Please design the finger that presses on the outside of a curved steel strip. Datum: gripper centre, z = 0 at the jaw's shoulder, with the strip held.

The jaw is 10 wide and hangs to z −20.5, with its inner face at y 7.5. Two M2.5 × 12 screws pass through it from outside at x 0, z −6.5 and −15.5, and their tips end at y 2.5. The strip's outer face has a radius of 55.25 about (−2.5, −54). Only its tongue may be touched: x −10 to 9, z −35 to −26. An opposing finger reaches y 2 above z −25.4.

The jaw presses with up to 79 N. A 4 × 6 mm inductive sensor with 0.8 mm range must see the tongue from this side at z −29.5. The height must repeat when a finger is replaced. We'll need 16 a year.

The strip's curve decides the pad: it is milled to a 55.2 mm radius and runs from z −33 to −25.9. That ends it 2 mm above the strip's main edge. Above the pad the finger steps back to y 2.5, which clears the opposing finger by 0.5 mm.

A channel 10.04 wide and 1 deep fits over the jaw, and the top butts on the shoulder, so a new finger comes to the same height. The M2.5 screws hold in only 5 mm of thread, which is why the material is 7075-T6, anodised.

At the lower screw the 79 N acts 14 mm away. On a section of 21.5 × 5 that is about 12 N/mm².

A 4.04 mm hole crosses the finger at z −29.5. The sensor is glued in from behind, just short of the pad's face. The lower outer edge has a 4.5 mm chamfer.

The part in CadQuery (millimetres):

```python
"""Concave finger; z = 0 on the gripper's mounting face, 64 above the jaw's shoulder."""

import cadquery as cq

LEAD_IN = 0.5
JAW_W = 10
JAW_BASE = -64
JAW_TIP = -84.5
JAW_IN = 7.5
JAW_SCREW_Z = (-70.5, -79.5)
FINGER_SCREW = 2.5
FINGER_W, FINGER_OUT, FINGER_TOP, FINGER_TIP, FINGER_CHAMFER, FINGER_PLAY = 24, 8.5, JAW_BASE, -97, 4.5, 0.04
PAD_BITE = 0.02
CONCAVE_RELIEF = 2.5
INSERT_R = 55
INSERT_T = 0.5
INSERT_X = -2.5
INSERT_Y = 1
INSERT_BOTTOM = -121.5
INSERT_H = 22.5
INSERT_TONGUE = (-8, 12, 9)  # the fingers end above the strip's edge, and close on a tongue a little shorter than their pads
LEDGE_PLAY = 0.6
LEDGE_GAP = 0.5
LEDGE_Z = INSERT_BOTTOM + INSERT_H + INSERT_TONGUE[2] + LEDGE_PLAY
SENSOR_D = 4
SENSOR_PLAY = 0.04
SENSOR_Z = -93.5

INSERT_AXIS = (INSERT_X, INSERT_Y - INSERT_R)
JAW_HOLES = [(0, z) for z in JAW_SCREW_Z]
CHANNEL_X, CHANNEL_END, CHANNEL_R = (JAW_W + FINGER_PLAY) / 2, JAW_TIP - 2.5, 2.4
CHANNEL = [(-CHANNEL_X, FINGER_TOP), (-CHANNEL_X, CHANNEL_END), (CHANNEL_X, CHANNEL_END), (CHANNEL_X, FINGER_TOP)]
CHANNEL_MOUTH = [(-CHANNEL_X - LEAD_IN, FINGER_TOP), (-CHANNEL_X, FINGER_TOP - LEAD_IN), (CHANNEL_X, FINGER_TOP - LEAD_IN), (CHANNEL_X + LEAD_IN, FINGER_TOP)]

pad_top = LEDGE_Z - LEDGE_GAP
pad_h = pad_top - FINGER_TIP

# A pad that follows the insert's curve
curve = (
    cq.Workplane("XY", origin=(*INSERT_AXIS, FINGER_TIP))
    .circle(INSERT_R + INSERT_T / 2 - PAD_BITE)
    .extrude(pad_h)
)
pad = (
    cq.Workplane("XY", origin=(0, 0, FINGER_TIP))
    .box(FINGER_W, 2 * FINGER_OUT, pad_h, centered=(True, True, False))
    .cut(curve)
)
back = cq.Workplane("XY", origin=(0, CONCAVE_RELIEF, pad_top)).box(
    FINGER_W, FINGER_OUT - CONCAVE_RELIEF, FINGER_TOP - pad_top, centered=(True, False, False)
)
finger = pad.union(back).edges("|X").edges(">Y and <Z").chamfer(FINGER_CHAMFER)

# It slides up its jaw in a channel and butts on the jaw's shoulder; two screws from outside hold it
outside = cq.Plane(origin=(0, FINGER_OUT, 0), xDir=(1, 0, 0), normal=(0, -1, 0))
channel = (
    cq.Workplane(outside)
    .polyline(CHANNEL)
    .close()
    .extrude(FINGER_OUT - JAW_IN)
    .edges("|Y")
    .edges("<Z")
    .fillet(CHANNEL_R)
)
mouth = cq.Workplane(outside).polyline(CHANNEL_MOUTH).close().extrude(FINGER_OUT - JAW_IN)
screws = (
    cq.Workplane(outside)
    .pushPoints(JAW_HOLES)
    .circle(FINGER_SCREW / 2)
    .extrude(FINGER_OUT - CONCAVE_RELIEF)
)

# Seat of the insert sensor
sensor = (
    cq.Workplane(outside)
    .center(0, SENSOR_Z)
    .circle((SENSOR_D + SENSOR_PLAY) / 2)
    .extrude(FINGER_OUT)
)

result = finger.cut(channel).cut(mouth).cut(screws).cut(sensor)
```
